Two of these pivots carry the front links of a prosthetic knee. The axle turns with the links and is itself the inner track of the needle bearings.

- Two full-complement needle cups for a 10 mm shaft, each 10 mm long, centred 15.3 mm either side of the middle.
- One link at each end: 4 mm thick, inner faces 44 mm apart, 7.5 mm hole with a 0.3 mm chamfer. The links must not turn or shift on the axle.
- An M5 screw, 8 mm long, holds each link from outside. Under its head is a cone of 60° included angle, 6 mm across.
- Proof load up to 15.2 kN across the axle, shared by the two links.
- It rocks with every step, in grease, with damp about.
- 3,000 needed each year.

Needles running straight on the axle need a hard, ground surface, while the screw threads in its ends must stay tough. Case-hardening steel gives both: the track gets a 0.5 mm case at 60 HRC, and the bore is plugged during hardening so the threads stay soft. The axle is turned, ground and thinly chromed against damp.

Each link loads its end with up to 7.6 kN, 8.7 mm outside the bearing's middle. That is 66 N m on a 10 mm tube with a 4.2 mm bore, about 700 MPa, which falls on the hard case.

The track ends in shoulders 44 mm apart. Beyond them, 7.53 mm spigots press into the 7.5 mm link holes. They are 3.8 mm long, 0.2 less than the link, so the screw clamps the link and not the spigot. A 0.3 mm fillet at the spigot's root fits the link's chamfer. The 60° centres used for grinding also take the screws' cones.

The part in build123d (millimetres):

```python
"""Front axle. A case-hardened tube: the needles' track with its lead-ins, and for each link a shoulder, a filleted spigot and a thread."""

import math
from build123d import *

AXLE_D = 10
FRONT_AXLE_BORE = 4.2
TRACK_LEAD = (0.3, 1)
SPIGOT_D = 7.53
SPIGOT_L = 3.8
SPIGOT_ROOT_R = 0.3
PIVOT_SCREW = 5
AXLE_TAP_DEPTH, AXLE_CENTRE_D, CENTRE_ANGLE = 9.5, 5.9, 30  # the centres that the axle is ground on take the screws' necks
AXLE_RELIEF_D, AXLE_RELIEF_DEPTH = 5.3, 2.8  # clears each screw's plain shank and its thread's run-out
EDGE_BREAK = 0.3
LINK_Y = 22


def round_corners(*corners):
    """Fillets the open sketch at each (place, radius)."""
    for place, radius in corners:
        fillet(vertices().sort_by_distance(Vector(place))[0], radius)


def cone_length(large_d, small_d, angle):
    """Of a cone that leans so much to its axis."""
    return (large_d - small_d) / 2 / math.tan(math.radians(angle))


track, spigot, bore, relief, tapped, end = AXLE_D / 2, SPIGOT_D / 2, FRONT_AXLE_BORE / 2, AXLE_RELIEF_D / 2, PIVOT_SCREW / 2, LINK_Y + SPIGOT_L
with BuildPart() as axle:
    with BuildSketch(Plane.XZ):
        Polygon((bore, 0), (track, 0), (track, LINK_Y - TRACK_LEAD[1]), (track - TRACK_LEAD[0], LINK_Y), (spigot, LINK_Y), (spigot, end - EDGE_BREAK), (spigot - EDGE_BREAK, end),
                (AXLE_CENTRE_D / 2, end), (relief, end - cone_length(AXLE_CENTRE_D, AXLE_RELIEF_D, CENTRE_ANGLE)), (relief, end - AXLE_RELIEF_DEPTH), (tapped, end - AXLE_RELIEF_DEPTH),
                (tapped, end - AXLE_TAP_DEPTH), (bore, end - AXLE_TAP_DEPTH), align=None)
        round_corners(((spigot, LINK_Y), SPIGOT_ROOT_R))
        mirror(about=Plane.XZ)
    revolve(axis=Axis.Z)

result = axle.part
```
